This part joins a drone's landing strut, a carbon tube of 12 mm outside diameter, to a metal socket on the frame, and must let a depot change the leg with one hand tool. From the socket's mouth upward, the bore is 14 mm wide and 10.5 mm deep, with a 3.4 mm cross hole for an M3 screw at 6 mm; the mouth is 18 mm across outside, and the strut comes up from below on the same axis. In a hard landing the skid, 129 mm below the mouth, takes 250 N at 22° to the strut, which bends the joint with 12 N m. Yearly need: 6,000.

Bending governs here, so the spigot that enters the socket is solid: 13.96 mm thick and 10 mm long. Even if the full 12 N m reached the cross hole, where the section modulus is 170 mm³, the stress would be 71 MPa, far below what 6061 bears.

The M3 cross thread in the spigot takes one screw from the side. That screw is all that holds the leg in, so it is all that a depot has to undo. The strut is bonded for good in a bore 18 mm deep and 12.2 mm wide, which leaves 0.1 mm a side for glue.

Outside, the collar is 17 mm wide, a little less than the socket's mouth, and 21 mm long, with two shallow grooves. Everything but the cross hole is round, so it is turned: the spigot on the bar, the bore in soft jaws. The hole is tapped in a jig, and the piece is anodised.

The model, in build123d:

```python
"""Leg collar. Bonded to the strut; one screw holds it in the socket, so that the leg comes off for transport."""

from build123d import *

BOND_GAP = 0.2
GROOVE_W, GROOVE_DEPTH = 1, 0.4
STRUT_D = 12
LEG_SOCKET_BORE = 14
COLLAR_D, COLLAR_L, COLLAR_SPIGOT, COLLAR_DEPTH, COLLAR_BORE, COLLAR_GROOVES = 17, 21, 10, 18, STRUT_D + BOND_GAP, (-5, -16)
CROSS_SCREW = 6


def half_section(points, axis="Z"):
    """The section of a turned piece, from (radius, length) corners."""
    with BuildSketch(Plane.XZ if axis == "Z" else Plane.XY) as section:
        Polygon(*(points if axis == "Z" else [(along, r) for r, along in points]), align=None)
    return section.sketch


COLLAR_OUTSIDE = [(LEG_SOCKET_BORE / 2 - 0.52, COLLAR_SPIGOT), (LEG_SOCKET_BORE / 2 - 0.02, COLLAR_SPIGOT - 0.5), (LEG_SOCKET_BORE / 2 - 0.02, 0), (COLLAR_D / 2, 0),
                  (COLLAR_D / 2, 1 - COLLAR_L), (COLLAR_D / 2 - 1, -COLLAR_L)]

bore = COLLAR_BORE / 2
with BuildPart() as collar:
    revolve(half_section([(0, COLLAR_SPIGOT), *COLLAR_OUTSIDE, (bore + 0.4, -COLLAR_L), (bore, 0.4 - COLLAR_L), (bore, COLLAR_DEPTH - COLLAR_L), (0, COLLAR_DEPTH - COLLAR_L)]), Axis.Z)
    with BuildSketch(*[Plane.XY.offset(z) for z in COLLAR_GROOVES]):
        Circle(COLLAR_D)
        Circle(COLLAR_D / 2 - GROOVE_DEPTH, mode=Mode.SUBTRACT)
    extrude(amount=GROOVE_W / 2, both=True, mode=Mode.SUBTRACT)
    with Locations(Location((0, 0, CROSS_SCREW), (0, 90, 0))):
        Cylinder(1.5, LEG_SOCKET_BORE, mode=Mode.SUBTRACT)

result = collar.part
```
